A column that carries switchgear stands beside a machine's base. Design the short level member that holds it out from the base. Datum: the outer face of a steel mounting plate on the base, x outward; z = 0 at the plate's middle.

- The mounting plate is 124 mm wide and 70 mm high. Four M8 bolts with 16 mm washers sit on 90 x 44 mm, and a spanner must reach them.
- The column is square steel tube, 50 mm outside with a 2 mm wall. Its axis stands at x = 67 and it rises from the member's level. Its lower end is not yet cut.
- Someone may lean on the desk above with 100 N, 650 mm up, in any direction.
- Water must not collect in the joint.
- Quantity: 60 a year.

Leaning on the desk gives 100 N x 0.65 m = 65 N m. Pushed outward it bends the arm; pushed along the base it twists it. A closed section resists both.

I use the column's own tube, 50 x 50 x 2 mm in S235. In bending it sees 65,000 / 5,700 = 11 N/mm², in twist 65,000 / (2 x 48² x 2) = 7 N/mm². It also leaves 12 mm between its sides and the bolts' washers, for the weld and a spanner.

With equal sections, a 45 degree mitre joins arm and column wall to wall, and closes both tubes with no cap or ledge for water. The arm measures 67 mm from the plate to the column's axis: 42 mm along the top and 92 mm along the bottom. The other end is cut square for the plate. Two saw cuts make the part.

The model, in FreeCAD:

```python
"""Post arm. The origin is where its axis meets the column's, x outward and z up: the mounting plate's outer face lies at x = -67."""

import FreeCAD as App
import Part
from FreeCAD import Vector

PLATE = 6
BASE_X = 272
POST_WALL = 2
POST_X = 345
COLUMN = 50


def rounded_bar(x, length, size, radius):
    bar = Part.makeBox(length, size, size, Vector(x, -size / 2, -size / 2))
    long_edges = [e for e in bar.Edges if e.BoundBox.XLength > length / 2]
    return bar.makeFillet(radius, long_edges)


def post_tube(x, length, size):
    outer = rounded_bar(x, length, size, 2 * POST_WALL)
    inner = rounded_bar(x, length, size - 2 * POST_WALL, POST_WALL)
    return outer.cut(inner)


ARM_LENGTH = POST_X - BASE_X - PLATE

# everything above the 45 degree mitre through the origin
reach = 2 * COLUMN
post_mitre = Part.Face(Part.makePolygon([
    Vector(-reach, -COLUMN, reach),
    Vector(reach, -COLUMN, -reach),
    Vector(reach, -COLUMN, reach),
    Vector(-reach, -COLUMN, reach),
])).extrude(Vector(0, 2 * COLUMN, 0))

arm = post_tube(-ARM_LENGTH, ARM_LENGTH + COLUMN, COLUMN).cut(post_mitre)

result = arm
Part.show(result)
```
